Design the thumb half of a pair of curved hair shears: blade, pivot area and ring in one. Datum: pivot axis and the plane where the halves meet; tip toward -x, edge and ring toward +y, outer face +z.

- Other blade: its inner face leaves the datum plane at x = -10.5 and arcs to z = -13.5 at its tip, x = -72.5. Shut, its edge lies at y = -5.8 by the pivot and must be covered. The edges must press together where they cross. Its ring is centred on z = 0.
- Bearing: 9 mm outside, 3 mm long, flange 10.2 x 0.6 mm with its outer face at z = 3.4.
- Thumb: 16 mm thick, 30 N, centred near (66, 15).
- Finger rest: M2.5 stud at (78.1, 21.2), pointing 19.5 degrees from +x toward +y; 2 mm neck, 0.9 mm long, carrying a 2 x 0.5 O-ring.
- Bumper: M2.5 stud at (70, 2.4), facing -y.

Edge 50 HRC or more; wet use; 5,000 a year.

The half has to be hard at the edge, tough at the ring and curved, so I drop forge it in one piece from 420 stainless. Blade and pivot are hardened to 55 HRC; the ring stays soft for its threads.

The inner face curves to z = -14.0 at the tip, 0.5 mm further than its partner, and this set presses the edges together. Because the curve leans the inner face toward the other blade, the 0.3 mm land behind the edge falls away by 2.5 degrees and the hollow is 0.21 mm deep. The spine at y = -6.2 covers the other edge by 0.4 mm.

The pivot plate is 3 mm thick. A facing at z = 2.8 puts the bearing's flange at 3.4, and the seat is ground to 8.995 mm for a light press. Behind it a scoop leads to a shank nearly twice as thick, which centres the ring on the datum plane. Under the finger rest, a 2.8 mm counterbore squeezes the O-ring from 0.5 to 0.4 mm.

The part in FreeCAD (millimetres):

```python
"""Moving blade."""

import FreeCAD as App
import Part
from FreeCAD import Vector
from math import cos, hypot, radians, sin, sqrt, tan

PLATE, HALF_WIDTH = 3.0, 6.2  # thickness and half the width of the pivot plate
TAPER = 0.55  # degrees by which the handle's faces fall toward the ring
OUTLINE = [
    (-14, HALF_WIDTH, 0.6), (-4, HALF_WIDTH, 0.6), (6, 6.1, 0.6), (16, 6.0, 0.7), (24, 6.3, 1.1), (32, 7.2, 1.5),
    (40, 8.9, 1.7), (46, 10.7, 1.7), (50.5, 13.6, 1.6), (54, 18.5, 1.4), (58.5, 23.7, 1.6), (64, 27.2, 1.7),
    (69.5, 28, 1.7), (75, 25.9, 1.7), (78.5, 21.3, 0.9), (79.4, 16, 1.7), (78.2, 10.3, 1.7), (75.3, 5.3, 1.7),
    (72.8, 3, 1.7), (70, 1.6, 1.3), (65.5, 1.1, 1.7), (60, 2.7, 1.7), (54, 5.5, 1.7), (49, 6.4, 1.7), (43, 5.8, 1.7),
    (35, 4.1, 1.6), (27, 1.7, 1.5), (21.5, -1.3, 1.3), (16, -4.9, 1.2), (11, -6.1, 1.2), (4, -HALF_WIDTH, 1.2),
    (-4, -HALF_WIDTH, 1.2), (-14, -HALF_WIDTH, 1.2)]
OPENING = [(x, y, 1.4) for x, y in [
    (53.8, 12), (55.1, 9.1), (59.5, 6.2), (65.5, 4.8), (71, 6.6), (74.7, 11.5), (75.7, 17), (74.4, 21.5),
    (69.5, 24.5), (64, 23.2), (58.5, 19.2), (55, 15.1)]]
LEVELS = (-84, -56, -28, 0, 28, 56, 84)  # degrees round the handle's elliptic section
SCOOP_AT, SCOOP_ANGLE, SCOOP_R = (14.6, HALF_WIDTH), -31, 4.0  # where the inner face rises to the shank
HEEL, TIP = -10.5, -72.5
RISE = 13.5  # of the tips, out of the pivot's plane
SET = 0.5
SWEEP, THINNING = 4.4, 1.2  # toward the tip, edge and spine each close in and the spine gets thinner
BEND_ARC = 30.0  # degrees, to past the tip
TIP_R, TIP_FLARE = 1.7, 25
EDGE_Y, BACK_Y = 5.8, -6.7  # the ground section; shut, each edge lies inside the other blade's spine
EDGE_ANGLE, BEVEL, EDGE_R = 45, 0.6, 3.5  # the convex face rounds into the edge
CROWN_R, CROWN_Z = 45, 3.1  # the convex outer face, and its height at the back
SHOULDER_X, SHOULDER_ANGLE, SHOULDER_R = -7.2, 9, 2.0  # where the convex face ends
LAND, HOLLOW_W = 0.3, 14.5  # inside line, and the hollow of the inner face, which runs out over the spine
MOVING_HOLLOW = 0.21  # depth over the full HOLLOW_W: room for the face, which the curve leans toward the other blade
LAND_LEAN = 2.5  # degrees by which the moving blade's inside line falls away for the same reason: only the edges touch
RIDE_X, RIDE_R, RELIEF = 3.5, 9.0, 0.15  # the ride is a half moon between the hollow and a relief
BEARING_D = 9.0
SEAT_D = BEARING_D - 0.005
FACING_D, FACING_Z = 13.0, 2.8  # the flange bears on this
STUD = 2.5
STUD_RELIEF = 0.9
REST_AT, REST_ANGLE, BUMPER_AT = (78.1, 21.2), 19.5, (70.0, 2.4)  # middles of the spot faces
SPOT_D, HOLE_DEPTH = 4.5, 5.5
GLAND_D = 2.8
BEVEL_TOP = (EDGE_Y - BEVEL, BEVEL * tan(radians(EDGE_ANGLE)))


def upright(at, angle):
    """A plane square to the plate, facing the given way in XY, with its y axis up."""
    c, s = cos(radians(angle)), sin(radians(angle))
    return App.Placement(Vector(*at, 0), App.Rotation(Vector(-s, c, 0), Vector(0, 0, 1), Vector(c, s, 0)))


SHOULDER_PLANE = upright((SHOULDER_X, 0), -SHOULDER_ANGLE)
SCOOP_PLANE = upright(SCOOP_AT, SCOOP_ANGLE)
REST_SEAT = upright(REST_AT, REST_ANGLE)
BUMPER_SEAT = upright(BUMPER_AT, -90)


def placed(shape, plane):
    """The shape, moved from the origin onto a plane."""
    shape.Placement = plane
    return shape


def crown_centre():
    """Centre of the convex face's section at the heel."""
    dy, dz = (BACK_Y - BEVEL_TOP[0]) / 2, (CROWN_Z - BEVEL_TOP[1]) / 2
    chord = hypot(dy, dz)
    drop = sqrt(CROWN_R ** 2 - chord ** 2) / chord
    return BEVEL_TOP[0] + dy - dz * drop, BEVEL_TOP[1] + dz + dy * drop


CROWN_CENTRE = crown_centre()
# Centre and radius of the hollow's section at the heel
HOLLOW_R = HOLLOW_W ** 2 / (8 * MOVING_HOLLOW) + MOVING_HOLLOW / 2
HOLLOW_CENTRE = (EDGE_Y - LAND - HOLLOW_W / 2, LAND * tan(radians(LAND_LEAN)) + MOVING_HOLLOW - HOLLOW_R)


def on_arc(centre, radius, y):
    """The point at y on the upper side of a circle in the heel's plane."""
    return Vector(HEEL, y, centre[1] + sqrt(radius ** 2 - (y - centre[0]) ** 2))


def spline(points, closed, runs):
    """An edge through the points, which it reaches at the given parameters."""
    curve = Part.BSplineCurve()
    curve.interpolate(Points=points, PeriodicFlag=closed, Parameters=runs)
    return curve.toShape()


def rounded(rows, closed):
    """A solid over an outline that has the metal on its right, with sides of half-elliptic section."""
    points = [Vector(x, y, 0) for x, y, _ in rows]
    runs = [0.0]
    for a, b in zip(points, points[1:] + points[:closed]):
        runs.append(runs[-1] + (b - a).Length)
    widest = spline(points, closed, runs)
    inward = [widest.tangentAt(run).cross(Vector(0, 0, 1)) * row[2] for run, row in zip(runs, rows)]
    sections = []
    for level in map(radians, LEVELS):
        height = sin(level) / sin(radians(LEVELS[-1]))
        drawn = [p + n * (1 - cos(level)) for p, n in zip(points, inward)]
        edges = [spline(drawn, closed, runs)]
        if not closed:
            edges.append(Part.makeLine(drawn[-1], drawn[0]))
        place = App.Placement(Vector(0, 0, PLATE * height), App.Rotation(Vector(0, 1, 0), TAPER * height))
        sections.append(placed(Part.Wire(edges), place))
    return Part.makeLoft(sections, True, False, False, 8)


def handle():
    """Pivot plate, shank and ring at their full height, ending square at the heel."""
    return (
        rounded(OUTLINE, closed=False)
        .cut(rounded(OPENING, closed=True))
        .cut(Part.makeBox(10, 30, 30, Vector(HEEL - 10, -15, -15)))
    )


def lap(z):
    """The room below z in which the other half crosses; it ends in the scoop."""
    room = Part.makeBox(50, 10, 80, Vector(SCOOP_R + z - 50, z - 10, -40))
    room = room.makeFillet(SCOOP_R, [e for e in room.Edges if e.BoundBox.ZLength > 1])
    return placed(room, SCOOP_PLANE)


def ride():
    """What the relief leaves standing: the front of the plate and the half moon behind the pivot"""
    right, left = Vector(0, -RIDE_R, 0), Vector(0, RIDE_R, 0)
    moon = Part.Arc(right, Vector(RIDE_R, 0, 0), left).toShape()
    front = Part.makePolygon([left, Vector(2 * HEEL, RIDE_R, 0), Vector(2 * HEEL, -RIDE_R, 0), right])
    return Part.Face(Part.Wire([moon, front])).extrude(Vector(0, 0, PLATE))


def shoulder():
    """The room at the front of the plate in which the convex face runs out."""
    room = (
        Part.makeBox(15, 20, 16, Vector(HEEL - 5, -10, -8))
        .cut(Part.makeCylinder(CROWN_R, 15, Vector(HEEL + 10, *CROWN_CENTRE), Vector(-1, 0, 0)))
        .cut(placed(Part.makeBox(40, 40, 20, Vector(-20, -20, 0)), SHOULDER_PLANE))
    )
    return room.makeFillet(SHOULDER_R, [e for e in room.Edges if isinstance(e.Curve, Part.Ellipse)])


def plate_hollow():
    """The hollow from the heel to the ride"""
    end = RIDE_X + SCOOP_R
    hollow = Part.makeCylinder(HOLLOW_R, 2 * (end - HEEL), Vector(end, *HOLLOW_CENTRE), Vector(-1, 0, 0))
    return hollow.makeFillet(SCOOP_R, [max(hollow.Edges, key=lambda e: e.CenterOfMass.x)])


def bend_axis(y, across, rise):
    """Centre and axis of the arc that leaves the heel at y, and has moved across and risen so far at the tip."""
    drift = Vector(0, across, rise)
    radius = ((HEEL - TIP) ** 2 + drift.Length ** 2) / (2 * drift.Length)
    centre = Vector(HEEL, y, 0) + drift * (radius / drift.Length)
    return centre, Vector(-1, 0, 0).cross(drift)


def wedge():
    """The ground section at the heel: convex face, edge, inside line and hollow."""
    back, middle, land = (on_arc(HOLLOW_CENTRE, HOLLOW_R, y) for y in (BACK_Y, 0, EDGE_Y - LAND))
    edge = Vector(HEEL, EDGE_Y, 0)
    top = Vector(HEEL, BACK_Y, CROWN_Z)
    crown = Vector(HEEL, *CROWN_CENTRE)

    # The rounding touches the bevel and, from inside, the convex face
    up = (Vector(HEEL, *BEVEL_TOP) - edge).normalize()
    offset = edge + Vector(1, 0, 0).cross(up) * EDGE_R - crown
    along = offset.dot(up)
    run = sqrt(along ** 2 - offset.dot(offset) + (CROWN_R - EDGE_R) ** 2) - along
    centre = crown + offset + up * run
    start = edge + up * run
    end = crown + (centre - crown).normalize() * CROWN_R
    halfway = centre + (start + end - centre * 2).normalize() * EDGE_R

    outline = [
        Part.Arc(start, halfway, end),
        Part.Arc(end, on_arc(CROWN_CENTRE, CROWN_R, 0), top),
        Part.LineSegment(top, back),
        Part.Arc(back, middle, land),
        Part.LineSegment(land, edge),
        Part.LineSegment(edge, start),
    ]
    return Part.Face(Part.Wire([curve.toShape() for curve in outline]))


def blade(root, rise):
    """The plate's section runs on along the spine; the wedge of the ground faces runs along the edge."""
    spine = root.revolve(*bend_axis(-HALF_WIDTH, SWEEP, rise - THINNING), BEND_ARC)
    ground = wedge().revolve(*bend_axis(EDGE_Y, -SWEEP, rise), BEND_ARC)
    flare = -TIP * tan(radians(TIP_FLARE))
    apex = Vector(TIP + TIP_R - TIP_R / sin(radians(TIP_FLARE)), 0, -2 * RISE)
    outline = Part.makePolygon([apex, apex + Vector(-TIP, -flare, 0), apex + Vector(-TIP, flare, 0), apex])
    nose = Part.Face(outline).extrude(Vector(0, 0, 4 * RISE))
    nose = nose.makeFillet(TIP_R, [min(nose.Edges, key=lambda e: e.CenterOfMass.x)])
    return spine.common(ground).common(nose)


body = handle()
root = min(body.Faces, key=lambda f: f.CenterOfMass.x)
body = (
    body.cut(lap(RELIEF).cut(ride()))
    .cut(plate_hollow())
    .cut(shoulder())
    .fuse(blade(root, -RISE - SET))
)

for seat in (REST_SEAT, BUMPER_SEAT):
    body = body.cut(placed(Part.makeCylinder(SPOT_D / 2, 2), seat))
    body = body.cut(placed(Part.makeCylinder(STUD / 2, HOLE_DEPTH, Vector(0, 0, -HOLE_DEPTH)), seat))
body = body.cut(placed(Part.makeCylinder(GLAND_D / 2, STUD_RELIEF, Vector(0, 0, -STUD_RELIEF)), REST_SEAT))

for d, z in ((SEAT_D, 0), (FACING_D, FACING_Z)):  # for the bearing and its flange
    room = Part.makeCylinder(d / 2, PLATE, Vector(0, 0, z))
    body = body.cut(room.rotated(Vector(0, 0, 0), Vector(0, 0, 1), 90))  # the facing's seam lies beside the plate

result = body.removeSplitter()
Part.show(result)
```
